Lamps on a circuit board must show as one bright arc in the round control panel of an underwater robot. Design the piece that carries their light to the surface.

- Datum: the panel's centre, on the board's top face.
- The polycarbonate panel has a half-circle slot of 27.5 mm mean radius, 2.8 mm wide, with round ends, through a 2.4 mm wall.
- The panel's outer face is about 15 mm above the board at the centre. It slopes, and is about 18 mm above it at the middle of the arc.
- Keep 2.5 mm free over the board for the lamps.
- Between board and panel there is room from radius 24.5 to 30.5 mm.
- The slot must stay watertight at 3 m depth, where water presses inward with 29 kPa.
- Sun and pool chemicals reach the outer face.
- Make 40,000 a year.

Polycarbonate carries the light and welds to a panel of the same plastic, so the joint needs no separate seal. It has to be a UV-stabilised grade, as plain polycarbonate yellows in the sun. Water pushes the piece inward with 0.029 × about 250 mm² ≈ 7 N, and the weld has to hold that.

The section is stepped. Below the panel the band is 4.4 mm wide at its foot, to gather light. In the slot it is about 2.6 mm wide, which leaves under 0.1 mm a side. The step forms a shoulder of about 0.6 mm all round, which stops against the panel's inner face and sets the height for welding. A flat shoulder would give an ultrasonic weld no line to start from, and the seam could leak. So a pointed ridge runs all round it, 0.3 mm high and 0.35 mm wide, that melts as the piece is pressed home. Its melt, 0.06 mm² in section, spreads over the shoulder to 0.1 mm at most, so the top lies no more than that below the panel's outer face.

The top is cut to the panel's slope, so it ends flush along the whole arc. Clear from foot to top, though, the piece would be a window and show each lamp as a spot, not one arc. A matt top would not cure that, as it turns nearly clear under water. So the piece is moulded in a slightly milky, light-diffusing grade, UV-stabilised too, which spreads the light inside the plastic, wet or dry; its faces stay polished. A sample lit by the lamps, under water, has to settle how milky. The flat foot stands 3 mm above the board, clear of the lamps. One degree of draft toward the top lets it be moulded between two plates. The feed is at the foot, out of sight.

CAD program (CadQuery, mm):

```python
"""Light guide, drawn in the robot's coordinates: the panel's centre, on the board's top face, is at (-74, 0, 223.6), and z points outward.
The hull is the robot's skin, from which the panel takes its slope."""

import cadquery as cq

DRAFT = 1
HULL = [(-230, 171, 141, 183, 198), (-184, 177, 156, 205.5, 221), (-138, 180, 162, 220, 232.5), (-92, 181.5, 163.5, 225, 238),
        (-46, 182, 164, 226.5, 241.5), (0, 182, 164, 226.5, 243), (46, 181.5, 164, 224, 241), (92, 180.5, 163, 219, 235.5),
        (138, 179, 161, 212, 226.5), (184, 175.5, 156, 206, 221), (230, 168, 146, 206, 229)]
SHOULDER, SHOULDER_CROWN, FLARE, SKIRT_Z = 8, 0.3, 5, 137  # the shoulder is a facet: its legs, and how far it is crowned
DIAL_X = -74
LIGHT_R = 27.5
KEY_BOARD_Z = 222
BOARD = (88, 148, 1.6)


def hull_section(x, flank_y, shoulder_y, shoulder_z, crown_z):
    corner = cq.Vector(x, shoulder_y, shoulder_z)
    waist = cq.Vector(x, flank_y, SKIRT_Z + 11)
    up = (corner - waist).normalized()
    edge_y = corner.y - SHOULDER
    sag = (crown_z - corner.z) * (edge_y / corner.y) ** 2
    eave, turn = cq.Vector(x, edge_y, crown_z - sag), corner - up * SHOULDER
    facet = (turn + eave) * 0.5 * (1 - SHOULDER_CROWN) + corner * SHOULDER_CROWN
    hem, foot = cq.Vector(x, waist.y + FLARE, SKIRT_Z + 1.5), cq.Vector(x, waist.y + FLARE + 1, 85)
    half = [(foot, hem), (hem, waist - up * 7, waist), (waist, turn), (turn, facet, eave)]
    other = [[cq.Vector(x, -p.y, p.z) for p in run[::-1]] for run in half[::-1]]
    runs = [*half, (eave, cq.Vector(x, 0, crown_z + sag), other[0][0]), *other, (other[-1][-1], foot)]
    return cq.Wire.assembleEdges(
        [cq.Edge.makeLine(*run) if len(run) == 2 else cq.Edge.makeBezier(list(run)) for run in runs]
    )


# Flanks, shoulders and crown
hull = cq.Solid.makeLoft([hull_section(*row) for row in HULL])


def on_hull(x, y):
    """Height of the crown."""
    inside = cq.Edge.makeLine(cq.Vector(x, y, 150), cq.Vector(x, y, 300)).intersect(hull)
    return max(vertex.Z for vertex in inside.Vertices())


def dial_face(depth):
    """A frame that far under the face of the control panel, which lies flat on the crown."""
    slope = (on_hull(DIAL_X + 25, 0) - on_hull(DIAL_X - 25, 0)) / 50
    return cq.Plane(origin=(DIAL_X, 0, on_hull(DIAL_X, 0) - 0.5 - depth), xDir=(1, 0, slope), normal=(-slope, 0, 1))


def dial_top(depth):
    """All above that frame."""
    return cq.Workplane(dial_face(depth)).rect(120, 120).extrude(40)


def light_arc(half, z0, z1, draft=DRAFT):
    """A band over the mode lights, with round ends."""
    outer, inner = LIGHT_R + half, LIGHT_R - half
    return (
        cq.Workplane("XY", origin=(DIAL_X, 0, z0))
        .moveTo(0, -outer)
        .threePointArc((outer, 0), (0, outer))
        .threePointArc((-half, LIGHT_R), (0, inner))
        .threePointArc((inner, 0), (0, -inner))
        .threePointArc((-half, -LIGHT_R), (0, -outer))
        .close()
        .extrude(z1 - z0, taper=draft)
    )


def weld_ridge():
    """Runs all round the shoulder, 0.35 wide at its root and 0.3 high, and melts as the guide is pressed home."""
    ridge = light_arc(1.9, -0.05, 0.3, 27).cut(light_arc(1.7, -0.35, 0.1, 27).mirror("XY"))
    # the slope shortens the arc's reach by under 0.1; 0.04 outward keeps the ridge on the shoulder everywhere
    ridge = ridge.translate((0.04 - DIAL_X, 0, 0))
    return cq.Workplane(obj=ridge.val().moved(dial_face(2.4).location))


# Moulded in slightly milky, UV-stabilised polycarbonate, which spreads the lamps' light; its faces are polished
foot = KEY_BOARD_Z + BOARD[2] + 3
guide = (
    light_arc(2.2, foot, 245)
    .cut(dial_top(2.4))
    .union(light_arc(1.5, foot + 1, 245))
    .cut(dial_top(0))
    .union(weld_ridge())
)

result = guide
```
